This plate is the backbone of a robot's forearm and also the fixed half of its claw. From the elbow axis, with u toward the claw and v to the underside, it holds one servo with its shaft at (0, 0) and another at (109, 0) mm, their long ends toward each other (case 40.4 × 20 mm, shaft 10.1 mm from the short end, ear holes on 49.5 × 10), and two M3-tapped spacers at (109, ±14.5). A finger that pivots at (109, 0) presses a 67 mm apple, centred at (163, -20), down onto it with up to 24 N; the elbow gives up to 1.75 N m, the swivel can twist the forearm with 1 N m, every gram hangs far out on the arm, and the maker builds 200 a year, for indoor use.

Both servos pass their torque into this plate, so it is 2 mm aluminium 5052, laser-cut and anodised black. Making jaw and forearm in one piece saves a joint just where the grip bends it.

The jaw runs 88 mm past the finger's pivot, well beyond the apple's middle. It tapers at 5.7° to a rounded tip 2 mm deep. At its root it is about 9 mm deep, and the apple bears some 34 mm farther out: 24 × 34 / (2 × 9² / 6) = 30 MPa, far below the yield of 193. A 4 mm fillet eases the root.

Each servo window is 0.5 mm over the case, with a notch for the lead. The elbow's servo is turned by 9°. Between the two servos' ears there is room for a window of 29 × 21 mm, which saves weight. The rails beside it take the forearm's twist, so its corners have a 3 mm radius.

CAD program (build123d, mm):

```python
"""Jaw plate. The far side of the forearm: it carries the elbow and finger servos, and runs out into the fixed jaw."""

import math
from build123d import *

METAL = 2
M3_CLEAR = 3.4
SERVO_L = 40.4
SERVO_W = 20
SERVO_AXIS = 10.1  # from the short end, where the lead leaves
SERVO_MID = SERVO_AXIS - SERVO_L / 2
EAR_PITCH = (49.5, 10)
EAR_HOLES = [(SERVO_MID + i * EAR_PITCH[0] / 2, k * EAR_PITCH[1] / 2) for i in (-1, 1) for k in (-1, 1)]
SERVO_PLAY = 0.5
LEAD_NOTCH = (3.6, 5)
END_R = 19
FOREARM_L = 109
FOREARM_WAIST = 11
FOREARM_BEND = 70
FOREARM_WINDOW_AT = (FOREARM_L / 2, -3.5)
FOREARM_WINDOW = (29, 21)
JAW_WINDOW_R = 3  # eases the window's corners, since the rails beside it take the forearm's twist
FOREARM_SPACERS = [(FOREARM_L, k * 14.5) for k in (-1, 1)]
ELBOW_SERVO_TURN = 171
JAW_L, JAW_TIP_R, JAW_ROOT_R, JAW_TAPER = 87, 1, 4, 5.7  # from the finger's pivot


def polar(centre, radius, angle):
    return Vector(centre) + Vector(radius, 0).rotate(Axis.Z, angle)


def tangent_angle(a, b, reach):
    """Direction of the radius from a to a common tangent of two circles; reach is the sum of their radii if it crosses between them, else the difference."""
    between = Vector(b) - Vector(a)
    return math.degrees(math.atan2(between.Y, between.X) + math.acos(reach / between.length))


def holes(places, diameter=M3_CLEAR):
    with BuildSketch(mode=Mode.PRIVATE) as sketch:
        with Locations(*places):
            Circle(diameter / 2)
    return sketch.sketch


def servo_seat(axis, turn=0):
    """Window, lead notch and ear holes for a standard servo whose short end points along turn."""
    with BuildSketch(mode=Mode.PRIVATE) as sketch:
        with Locations(Location(axis, turn)):
            with Locations((SERVO_MID, 0)):
                RectangleRounded(SERVO_L + SERVO_PLAY, SERVO_W + SERVO_PLAY, 1)
            with Locations((SERVO_AXIS, 0)):
                Rectangle(*LEAD_NOTCH)
            with Locations(*EAR_HOLES):
                Circle(M3_CLEAR / 2)
    return sketch.sketch


def waisted_link(length, waist, bend, inset=0):
    """Two round ends, a straight back, and a front that is drawn in to v = waist by an arc of radius bend."""
    end, hollow = END_R - inset, (length / 2, waist + bend)
    angle = tangent_angle((0, 0), hollow, END_R + bend)
    a, b = polar((0, 0), end, angle), polar(hollow, -bend - inset, angle)
    with BuildSketch(mode=Mode.PRIVATE) as sketch:
        with BuildLine():
            ThreePointArc((0, -end), (-end, 0), a)
            Line(a, b)
            ThreePointArc(b, (length / 2, waist - inset), (length - b.X, b.Y))
            Line((length - b.X, b.Y), (length - a.X, a.Y))
            ThreePointArc((length - a.X, a.Y), (length + end, 0), (length, -end))
            Line((length, -end), (0, -end))
        make_face()
    return sketch.sketch


def forearm_outline(window_r):
    with BuildSketch(mode=Mode.PRIVATE) as sketch:
        add(waisted_link(FOREARM_L, FOREARM_WAIST, FOREARM_BEND))
        with Locations(FOREARM_WINDOW_AT):
            RectangleRounded(*FOREARM_WINDOW, window_r, mode=Mode.SUBTRACT)
    return sketch.sketch


JAW_TIP = Vector(FOREARM_L + JAW_L, END_R - JAW_TIP_R)

with BuildPart() as plate:
    with BuildSketch():
        add(forearm_outline(JAW_WINDOW_R))
        with BuildLine():
            tip = CenterArc(JAW_TIP, JAW_TIP_R, 90, JAW_TAPER - 180)
            Polyline(tip @ 1, polar(tip @ 1, -JAW_L, JAW_TAPER), (FOREARM_L, END_R), tip @ 0)
        make_face()
        fillet(vertices().sort_by_distance((FOREARM_L + END_R, 0))[0], JAW_ROOT_R)
        add(servo_seat((0, 0), ELBOW_SERVO_TURN), mode=Mode.SUBTRACT)
        add(servo_seat((FOREARM_L, 0)), mode=Mode.SUBTRACT)
        add(holes(FOREARM_SPACERS), mode=Mode.SUBTRACT)
    extrude(amount=METAL)

result = plate.part
```
